Behind the bed of a stone saw, two plinths carry the columns of its gantry. This part joins them, so that the columns cannot rock along the machine. The plinths' inner faces are 3,210 mm apart, 120 mm high from the floor, and reach from 0 to 580 mm behind the bed's rear wall. Three ties, each 50 mm wide and 70 mm high, come back 200 mm from that wall at half height, at the middle and 800 mm to either side, and end on this part. If the saw's feed stalls against the stone, one column puts 8.2 kN·m on its plinth; assume this part takes all of it. It is welded in and stands in slurry. 40 a year.

The job is bending at both ends over a long span, so I want a closed section that needs little more than a square cut. A 200 × 120 mm hollow section with 12 mm walls, in S235, is as high as the plinth faces and can be welded all round. With its rounded corners it has about 243,000 mm³ of section modulus, so 8.2 kN·m gives 34 MPa.

It is sawn to 3,210 mm, the distance between the plinths. Its top and bottom end flush with the plinths' edges, where a fillet weld finds no corner, and square ends would leave no groove either. So the top and bottom walls are bevelled at 45°, 8 mm deep, at both ends; over their 152 mm of flat width, the welds in these grooves alone carry the 8.2 kN·m at about 60 MPa. The 200 mm side lies flat, and the front wall meets the three ties.

Both ends are closed by welding, which heats the air inside. A single 6.5 mm hole in the middle of the rear wall, clear of the ties, lets the air out. Left open, 60 mm over the floor, it would let in slurry that rusts the girder from inside, so the hole is welded shut once the bed is welded, stress-relieved and cold.

The part in build123d (millimetres):

```python
"""Rear girder.

The origin is in its middle, 60 mm over the floor and 300 mm behind the bed's rear wall.
x points away from the bed, y up, and z along the girder.
"""

from build123d import *

VENT = 6.5  # welded shut once the bed is stress-relieved and cold
BEVEL = 8  # weld grooves at the ends of the top and bottom walls


def both(value):
    return (-value, value)


BED_H = 120
PLINTH_W = 270
GIRDER_W = 200
GIRDER_WALL = 12
COLUMN_X = 1740


def right(x=0, y=0, z=0):
    """A frame that faces along the part's x: its own x is the part's y, its own y the part's z."""
    return Plane((x, y, z), (0, 1, 0), (1, 0, 0)).location


CUT = Mode.SUBTRACT
HANGING = (Align.CENTER, Align.CENTER, Align.MAX)


def block(xs, ys, zs, radius=0, mode=Mode.ADD, frame=Location()):
    """A rectangle between two x and two y, with round corners, extruded between two z."""
    with BuildSketch(Plane(frame * Pos(sum(xs) / 2, sum(ys) / 2, min(zs)))) as outline:
        Rectangle(abs(xs[1] - xs[0]), abs(ys[1] - ys[0]))
        if radius:
            fillet(outline.vertices(), radius)
    extrude(outline.sketch, abs(zs[1] - zs[0]), mode=mode)


def drill(places, diameter, depth):
    with Locations(*places):
        Cylinder(diameter / 2, depth, align=HANGING, mode=CUT)


def hollow_section(width, height, wall, zs):
    block(both(width / 2), both(height / 2), zs, 2 * wall)
    block(both(width / 2 - wall), both(height / 2 - wall), zs, wall, CUT)


with BuildPart() as girder:
    hollow_section(GIRDER_W, BED_H, GIRDER_WALL, both(COLUMN_X - PLINTH_W / 2))
    with BuildSketch(Plane.YZ):  # squares on their corners, half a bevel outside the edges that they cut
        with GridLocations(BED_H + BEVEL, 2 * COLUMN_X - PLINTH_W + BEVEL, 2, 2):
            RegularPolygon(2 * BEVEL, 4)
    extrude(amount=GIRDER_W / 2, both=True, mode=CUT)
    drill([right(GIRDER_W / 2)], VENT, GIRDER_WALL)

result = girder.part
```
